A rider trims the gears by turning this part by hand. It ends the cable casing at a shifter's arm: unscrewing it tightens the cable. We want at least 3 mm of trim that stays put.

All depths are from the arm's end face. The face is a 1.1 mm cover with a 7.3 x 6.4 mm slot. Below it, a plastic boss has an M6 x 1 thread down to 8.3 mm. A hairpin spring of 0.8 mm wire lies at 9.2 mm, its legs pressing in from both sides, 4.1 mm apart as fitted. A free channel 6.3 mm wide goes on to 14 mm.

The casing's ferrule is 5.7 mm across and pushes with 100 N; the cable is 1.2 mm. The part may also be knocked with 100 N sideways at half its height. Wet hands, mud, salt. 50,000 a year.

I turn it from a fluted aluminium extrusion, so the six finger flutes cost no milling. It is 7075-T6, anodised against salt.

The knob is 15.2 mm across and 15.3 mm high, with a 5.8 mm socket 8 mm deep for the ferrule and a 2.4 mm bore for the cable. The thread is M6, with a relief under the knob so that it can seat on the cover.

Below the thread a tail of 4.7 mm, just under the thread's root, passes through the boss. It has four flats 4.1 mm apart, on which the hairpin clicks every quarter turn, or 0.25 mm. The tail ends at 13.5 mm, so the spring holds it over 3.9 mm of trim.

The weakest place is the thread's root where it enters the boss. With the knob 3.9 mm out, a knock bends it with 100 x 12.7 = 1,270 N mm; over 10 mm³ that is 127 MPa, well within the alloy's strength.

The part in FreeCAD (millimetres):

```python
"""Adjuster."""

import math

import FreeCAD as App
import Part
from FreeCAD import Vector

KNOB = ((5.9, 0), (7.6, 2.4), (7.6, 8.5), (7.1, 11.6), (5.6, 14.3))
COLLAR_R, KNOB_L = 3.9, 15.3
FLUTES, FLUTE_R, FLUTE_FLOOR, FLUTE_A = 6, 5, 6.1, 16
STEM_D = 6
STEM_L = 13.5
THREAD_L = 8.3
STEM_BORE = 2.4
RELIEF_W, TAIL_D, TAIL_FLATS, STEM_CHAMFER = 1.5, 4.7, 4.1, 0.4  # relief and square tail lie under the thread's root
FERRULE_D, FERRULE_L = 5.8, 8  # takes the 5.7 mm ferrule of 4 mm shift casing

top, stem, tail = KNOB_L, STEM_D / 2, TAIL_D / 2
crown = Part.Arc(*[Vector(x, 0, z) for x, z in KNOB[2:]]).toShape()
outline = Part.makePolygon(
    [
        Vector(x, 0, z)
        for x, z in (
            KNOB[-1],
            (COLLAR_R + 0.5, KNOB[-1][1]),
            (COLLAR_R, top),
            (FERRULE_D / 2, top),
            (FERRULE_D / 2, top - FERRULE_L),
            (STEM_BORE / 2, top - FERRULE_L),
            (STEM_BORE / 2, -STEM_L),
            (tail - STEM_CHAMFER, -STEM_L),
            (tail, STEM_CHAMFER - STEM_L),
            (tail, -THREAD_L),
            (stem - STEM_CHAMFER, -THREAD_L),
            (stem, STEM_CHAMFER - THREAD_L),
            (stem, -RELIEF_W),
            (tail, -RELIEF_W),
            (tail, 0),
            *KNOB[:3],
        )
    ]
)
profile = Part.Face(Part.Wire([crown] + outline.Edges))
adjuster = profile.revolve(Vector(0, 0, 0), Vector(0, 0, 1), 360)

flutes = []
for i in range(FLUTES):
    a = math.radians(FLUTE_A + i * 360 / FLUTES)
    r = FLUTE_FLOOR + FLUTE_R
    flutes.append(Part.makeCylinder(FLUTE_R, top, Vector(r * math.cos(a), r * math.sin(a), 0)))

# flats on which the detent clicks four times a turn
flats = Part.makeCylinder(STEM_D, STEM_L, Vector(0, 0, -THREAD_L - STEM_L)).cut(
    Part.makeBox(
        TAIL_FLATS,
        TAIL_FLATS,
        STEM_L,
        Vector(-TAIL_FLATS / 2, -TAIL_FLATS / 2, -THREAD_L - STEM_L),
    )
)

result = adjuster.cut(flutes).cut(flats).removeSplitter()
Part.show(result)
```
